Design the rigid jacket round a small pump's rubber stator. The stator is a hexagon, 7 mm across flats and 24 mm long. At its lower end is a collar, 10.5 mm across and 1 mm thick once squeezed, which seals against the floor below and must be pressed down by your part.

Taking the stator's lower face as datum, the jacket sits in a 12 mm bore that is split between two housings at 7 mm and ends in a shoulder at 24 mm. An O-ring, 10 × 1 mm, must seal at that shoulder. A 90° cone-point M3 screw comes in radially at 11 mm and stops with its tip 5.4 mm from the axis; it has to keep the jacket from turning.

Torque is 0.7 N m at worst. The rubber must not bulge at 40 bar. Resin, amine hardener and acetone are present. The fitter needs a way to grip the jacket and turn it to the screw. 400 a year.

Wetted by resin and hardener, it is 316 stainless, turned to 11.96 mm and then broached. The bore is turned to 6.9 mm first, so the broach mainly cuts the corners of the 7 mm hexagon. The hexagon carries the torque by shape, with no bonding, so a worn stator simply pulls out. At its corners the wall is still 1.9 mm, and 0.7 mm in the short step at the top, which keeps the rubber shut in.

The sleeve starts 1 mm up, on top of the stator's collar, and presses it on to the floor. At the upper end the last 0.75 mm is stepped down to 9.4 mm. That makes the O-ring's corner groove and squeezes its 1 mm cord by a quarter.

A 90° dimple at 11 mm receives the key screw. Two flats, 11 mm across and 4 mm high, lie near the lower end, where the sleeve still stands out of the upper housing. A thin spanner there, under 4 mm, turns the dimple to the screw; an ordinary 11 mm one is about 5 mm thick and won't go in.

The part in CadQuery (millimetres):

```python
"""Stator sleeve."""

from math import cos, pi
import cadquery as cq

PLAY = 0.04  # comes off every spigot
GLAND = 0.75

SIDES = (-1, 1)  # the two flats, on -y and +y
STATOR_LEAD = 12
STAGES = 2
STATOR_L = STAGES * STATOR_LEAD
STATOR_AF = 7
SLEEVE_D = 12
SLEEVE_NOSE = 9.4
STATOR_COLLAR_T = 1
SLEEVE_AF, SLEEVE_FLATS = 11, (2, 6)  # two flats, by which the sleeve is gripped and its dimple turned to the key screw
SLEEVE_IN_END = 7
KEY_Z, KEY_TIP = 4, 5.4  # set screw that keys the sleeve: height above the split between the housings, radius of its tip
CONE_FLAT = 0.75  # tip of an ISO 4027 M3 set screw


def cone_seat():
    """The 90 degree seat of a cone-point set screw whose tip lies at the origin, opening towards +y."""
    return (
        cq.Workplane("XY")
        .polyline([(0, -CONE_FLAT / 2), (2, 2 - CONE_FLAT / 2), (0, 2 - CONE_FLAT / 2)])
        .close()
        .revolve(360, (0, 0, 0), (0, 1, 0))
    )


sleeve = (
    cq.Workplane("XY", origin=(0, 0, STATOR_COLLAR_T))
    .circle((SLEEVE_D - PLAY) / 2)
    .extrude(STATOR_L - GLAND - STATOR_COLLAR_T)
    .edges("%CIRCLE")
    .chamfer(0.15)
    .faces(">Z")
    .workplane()
    .circle(SLEEVE_NOSE / 2)
    .extrude(GLAND)
)

bore = cq.Workplane("XY").polygon(6, STATOR_AF / cos(pi / 6)).extrude(STATOR_L)

flats = (
    cq.Workplane("XY", origin=(0, 0, SLEEVE_FLATS[0]))
    .pushPoints([(0, side * (SLEEVE_AF + SLEEVE_D) / 2) for side in SIDES])
    .box(SLEEVE_D, SLEEVE_D, SLEEVE_FLATS[1] - SLEEVE_FLATS[0], centered=(True, True, False))
)

result = (
    sleeve
    .cut(bore)
    .cut(flats)
    .cut(cone_seat().translate((0, KEY_TIP, SLEEVE_IN_END + KEY_Z)))
)
```
